Four thin titanium vanes stand inside a spherical propellant tank, at right angles round its axis, and are held only at their two ends. Design the part that braces them to each other at the equator. There each vane is 1.2 mm thick, and reaches from 74.9 to 97 mm from the axis; the tank's wall is at 98.5 mm. The propellant creeps along the vanes' outer edges and must not be blocked. Each vane weighs about 30 g and sees 30 g of acceleration at launch, so about 9 N. The vanes are brought in from outside, toward the axis, and everything is welded. It is wetted by ADN monopropellant. Two are needed a year.

The load is a few newtons, so a flat ring is enough. It is laser-cut under argon from 1.2 mm titanium grade 2, the same metal as the vanes, so that it can be welded to them.

The ring lies between radii of 68 and 82 mm. That overlaps the inner 7 mm of each vane and leaves the outer 15 mm free, where the liquid runs.

Four slots open outward, because the vanes arrive from outside. Each is 1.4 mm wide, which gives a 1.2 mm vane 0.1 mm on each side: loose enough to slip in, close enough to weld. The slots end at 74.7 mm, just inside the vanes' inner edges. That leaves 6.7 mm of unbroken ring behind each slot, so it stays in one piece and holds the vanes at right angles while they are welded.

The part in FreeCAD (millimetres):

```python
"""Tie ring. Braces the four vanes at the equator"""

import FreeCAD as App
import Part
from FreeCAD import Vector

FIT = 0.1
TANK_R = 100
TANK_WALL = 1.5
VANE_T = 1.2
VANE_W = 22
VANE_GAP = 1.5
VANE_R = TANK_R - TANK_WALL - VANE_GAP
TIE_RING = (68, 82)  # radii

ORIGIN = Vector(0, 0, 0)
Z_AXIS = Vector(0, 0, 1)

ring = Part.makeCylinder(TIE_RING[1], VANE_T).cut(
    Part.makeCylinder(TIE_RING[0], VANE_T)
)

slot_w = VANE_T + 2 * FIT
slot = Part.makeBox(
    VANE_W, slot_w, VANE_T, Vector(VANE_R - VANE_W - 3 * FIT, -slot_w / 2, 0)
)
ring = ring.cut([slot.rotated(ORIGIN, Z_AXIS, a) for a in (0, 90, 180, 270)])

# The vanes stand at 45 degrees to the axes
ring.rotate(ORIGIN, Z_AXIS, 45)

result = ring
Part.show(result)
```
